Once a stator slot is wound, its mouth must be shut so that no wire can reach the rotor or touch the tooth tips; the winding is class F, runs at about 115 °C and is fed by a 220 V drive. The slot's mouth is 2.2 mm wide and opens out at radius 24.3 from the motor's axis; there the space between the slot's 0.2 mm liners is 3.8 mm wide, with sides leaning out 10° each, and the liners' edges end at radius 24.32. Iron is 60 mm long and the liners 65 mm, the part goes in together with the coil beneath it, and a year's need is 540,000.

The weak point is the liner's bare edge, right beside the iron. A flat strip would leave copper and iron only a fraction of a millimetre apart round its side. So the wedge is a U whose back closes the mouth and whose legs run 2.7 mm down inside the liner. From the copper at a leg's tip, up between leg and liner to the iron, the path is then about 2.9 mm.

The legs spread 10° each, like the slot, so they lie flat on the liners and take little room from the copper. The back is 3.8 mm wide and cannot pass the 2.2 mm mouth.

It is polyester laminate, 0.25 mm thick, hot-formed over a bar with 0.3 mm inner folds. Its 65 mm length matches the liner, so the lap holds right to the ends.

The part in FreeCAD (millimetres):

```python
"""Slot wedge. Shuts a slot under the tooth tips; its legs cup the top coil side and lap the liner's."""

import FreeCAD as App
import Part
from FreeCAD import Vector
from math import cos, radians, sin, tan

STACK_L = 60
SLOTS = 18
TOOTH_W = 4.2
WEDGE_AT = 24.3
FILM_T, LINER_PLAY, CUFF, VARNISH = 0.2, 0.03, 2.5, 0.02  # the liner's film, its play in the slot, its cuff past each end of the iron; room for varnish
FORMED_T, FOLD_R = 0.25, 0.3  # the wedge's film and its inner folds
WEDGE_LAP = 2.7  # from copper to iron it is 2.9 along a wedge's leg, and 3.2 over a cuff

SLOT_ANGLE = 360 / SLOTS
SLOT_LEAN = radians(SLOT_ANGLE / 2)
INSULATION_L = STACK_L + 2 * CUFF
LINED = LINER_PLAY + FILM_T + VARNISH  # how far the liner sets the slot's walls in


def slot_half_width(x, inset=0):
    return (x * sin(SLOT_LEAN) - TOOTH_W / 2 - inset) / cos(SLOT_LEAN)


def trough(inset=0, further=0):
    """The filled block of a U, as wide as the lined slot at its back; set in all round, and with its legs drawn on further."""
    corner = slot_half_width(WEDGE_AT, LINED) - inset / cos(SLOT_LEAN)
    half = [(WEDGE_AT + x, corner + x * tan(SLOT_LEAN)) for x in (inset, WEDGE_LAP + further)]
    points = [Vector(x, -y, 0) for x, y in half] + [Vector(x, y, 0) for x, y in reversed(half)]
    outline = Part.Face(Part.makePolygon(points + points[:1]))
    block = outline.extrude(Vector(0, 0, INSULATION_L))
    folds = [
        e for e in block.Edges
        if e.BoundBox.ZLength > INSULATION_L / 2 and e.CenterOfMass.x < WEDGE_AT + inset + 0.01
    ]
    return block.makeFillet(FOLD_R + FORMED_T - inset, folds)


strip = trough().cut(trough(FORMED_T, 1))

result = strip.removeSplitter()
Part.show(result)
```
